- Top plate of a 35 kg underwater vehicle; should weigh almost nothing in sea water.
- Positions (x forward, y sideways) from the vehicle's middle.
- Side frames: y ±185; M5 screws enter the edges at x −285, −130, 40, 325, 6 above the underside.
- Thruster ducts hang below, 108 across: (206, ±120), (−180, 0). Mounts, M5: (118/140, ±120), (−268/−246, 0); 117 N each.
- Float posts, M6: (−305/90, ±145).
- Electronics boxes rise through x −219 to −39, y ±113; M4: (−189/−69, ±133).
- Sensor box, M4: (22/112, ±30).
- Camera, 80 across, lies level with the plate, x 179 to 353; M5, threaded into the plate: (250, ±54).
- Bow camera's cheeks, M5: (292/312, ±93); they drop past the plate ahead of x 321.
- Lights, M4: (314/333, ±136).
- Plugs, 28 across, pass at (86, ±85), (−255, ±154).
- Sixteen cable ties.
- 20 yearly.

HDPE is slightly lighter than water, so the plate needs no foam to carry it, and it does not corrode. At 12 mm it has 3.5 mm of plastic on either side of the M5 threads in its edges, which are tapped 15 deep.

The outline is 680 × 370. One bay, 206 × 230, clears both electronics boxes, their plugs and the aft thruster's intake; that thruster's duct reaches 2 mm under the plate. The bow thrusters draw water through holes of 102, so the rims of their 108 ducts meet the underside. These holes leave 14 mm to the plate's edge.

A slot 84 wide lets the camera lie in the plate's own level, and widens to 204 at the bow for the cheeks. Holes of 32 pass the plugs endwise. Each tie has two 5 mm holes, 14 apart.

The whole contour and the flat holes are milled from sheet; the edge holes follow in a jig.

CAD program (CadQuery, mm):

```python
"""Upper deck. X points forward, Y to port, Z up.

The vehicle stands on z = 0, so the plate's underside lies at z = 335.
"""

import math
import cadquery as cq

PITCH = {5: 0.8}  # ISO 261 coarse
CLEAR = {4: 4.5, 5: 5.5, 6: 6.6}  # ISO 273 medium
PLUG_WAY = 32  # a five-pin plug passes a hole of this size endwise
PLATE = 12  # side frames, decks, skids and rails
HALF_WIDTH = 197
DECK_Y = HALF_WIDTH - PLATE
STERN = -330
BOW = 350
UPPER = 335  # underside of the deck
DECK = UPPER + PLATE  # its top face
UPPER_SCREWS_X = (-285, -130, 40, 325)
CHEEK_T, CHEEK_SCREWS_X = 10, (292, 312)
POSTS = [(x, y) for x in (-305, 90) for y in (-145, 145)]
THRUST_ANGLE, THRUST_PAD = 30, 56
FORWARD_AT, AFT_AT, VERTICAL_AT, REAR_AT = (45, 108), (-296, 130), (206, 120), (-180, 0)
DUCT_D = 108
MOUNT_L = 42
MOUNT_SCREW = 11
STEM_Z = 47
MODULE_X, MODULE_Y, ATTITUDE_X = -129, 113, 67
ATTITUDE_SCREW = (30, 45)
FLANGE_SCREW = (60, 20)
COLLAR_X = 250
COLLAR_SCREW_Y = 54
STEREO = (176, 72, 50)
LIGHT_AT = (334, 136, 379)
LIGHT_FOOT_X = (-20, -1)
SIDES = (-1, 1)


def polar(r, degrees):
    return r * math.cos(math.radians(degrees)), r * math.sin(math.radians(degrees))


def both(xs, y):
    return [(x, s * y) for s in SIDES for x in xs]


def stem_spots(at, inward):
    dx, dy = polar(STEM_Z, THRUST_ANGLE)
    return both([at[0] + dx], at[1] - inward * dy)


def corner(x, y):
    """Picks the upright edges at (x, y) and (x, -y)."""
    return lambda e: abs(e.Center().x - x) < 0.1 and abs(abs(e.Center().y) - y) < 0.1


PLUG_SPOTS = stem_spots(FORWARD_AT, 1) + stem_spots(AFT_AT, -1)
UPRIGHT = [*both([VERTICAL_AT[0]], VERTICAL_AT[1]), REAR_AT]
MOUNT_HOLES = [-THRUST_PAD - MOUNT_L / 2 + s * MOUNT_SCREW for s in SIDES]
MOUNT_SPOTS = [(x + dx, y) for x, y in UPRIGHT for dx in MOUNT_HOLES]
FLANGE_SPOTS = both([MODULE_X + s * FLANGE_SCREW[0] for s in SIDES], MODULE_Y + FLANGE_SCREW[1])
CHEEK_SPOTS = both(CHEEK_SCREWS_X, (STEREO[0] + CHEEK_T) / 2)
LIGHT_SPOTS = both([LIGHT_AT[0] + x for x in LIGHT_FOOT_X], LIGHT_AT[1])
ATTITUDE_SPOTS = both([ATTITUDE_X + s * ATTITUDE_SCREW[1] for s in SIDES], ATTITUDE_SCREW[0])
TIE_HOLE = 5
TIE_SPAN = 14
TIES = {
    "tether": (-314, -110, 0), "starboard pod": (-314, -78, 0), "port pod": (-314, -32, 160), "log": (-314, 8, 10),
    "beacon": (-314, 42, 25), "mast": (-314, 74, 15), "tube": (-314, 108, 0),
    "aft port": (-256, 26, 90), "forward starboard": (10, -118, 10), "starboard side": (-80, -156, 15),
    "starboard bow": (20, -56, 0), "starboard well": (106, -52, 0),
    "forward port": (10, 58, 35), "port bow": (45, 51, 15), "port well": (106, 52, 0), "cameras": (-4, 104, 150),
}


def tie_holes():
    """Two holes for each tie."""
    spots = []
    for x, y, way in TIES.values():
        for s in SIDES:
            dx, dy = polar(s * TIE_SPAN / 2, way + 90)
            spots.append((x + dx, y + dy))
    return spots


def tapped(xs, m, depth, run_out=3):
    """Blind tapped holes in the port edge, drilled so many pitches deeper."""
    spots = [(x, 0) for x in xs]
    return (
        cq.Workplane("XZ", origin=(0, DECK_Y, UPPER + PLATE / 2))
        .pushPoints(spots).circle(m / 2).extrude(depth)
        .pushPoints(spots).circle((m - PITCH[m]) / 2).extrude(depth + run_out * PITCH[m])
    )


half = [(STERN, DECK_Y), (BOW, DECK_Y), (BOW, 102), (320, 102), (320, 42), (166, 42)]
deck = (
    cq.Workplane("XY", origin=(0, 0, DECK))
    .polyline(half + [(x, -y) for x, y in reversed(half)]).close()
    .extrude(-PLATE)
)
for x, y, radius in ((BOW, 102, 4), (320, 102, 6), (320, 42, 4), (166, 42, 10)):
    deck = deck.edges("|Z").filter(corner(x, y)).fillet(radius)

# bay of the modules
bay_aft, bay_fore = REAR_AT[0] - 52, -26
bay = (
    cq.Workplane("XY", origin=((bay_aft + bay_fore) / 2, 0, UPPER))
    .rect(bay_fore - bay_aft, 2 * (MODULE_Y + 2))
    .extrude(PLATE)
    .edges("|Z").fillet(8)
)
deck = deck.cut(bay)

deck = (
    deck
    .pushPoints(UPRIGHT[:2]).hole(DUCT_D - 6)
    .pushPoints(PLUG_SPOTS).hole(PLUG_WAY)  # the thrusters' plugs pass here
    .pushPoints(FLANGE_SPOTS + ATTITUDE_SPOTS + LIGHT_SPOTS).hole(CLEAR[4])
    .pushPoints(MOUNT_SPOTS + CHEEK_SPOTS).hole(CLEAR[5])
    .pushPoints(POSTS).hole(CLEAR[6])
    .pushPoints(both([COLLAR_X], COLLAR_SCREW_Y)).hole(5)
    .pushPoints(tie_holes()).hole(TIE_HOLE)
)

edge_holes = tapped(UPPER_SCREWS_X, 5, 15)
result = deck.cut(edge_holes).cut(edge_holes.mirror("XZ"))
```
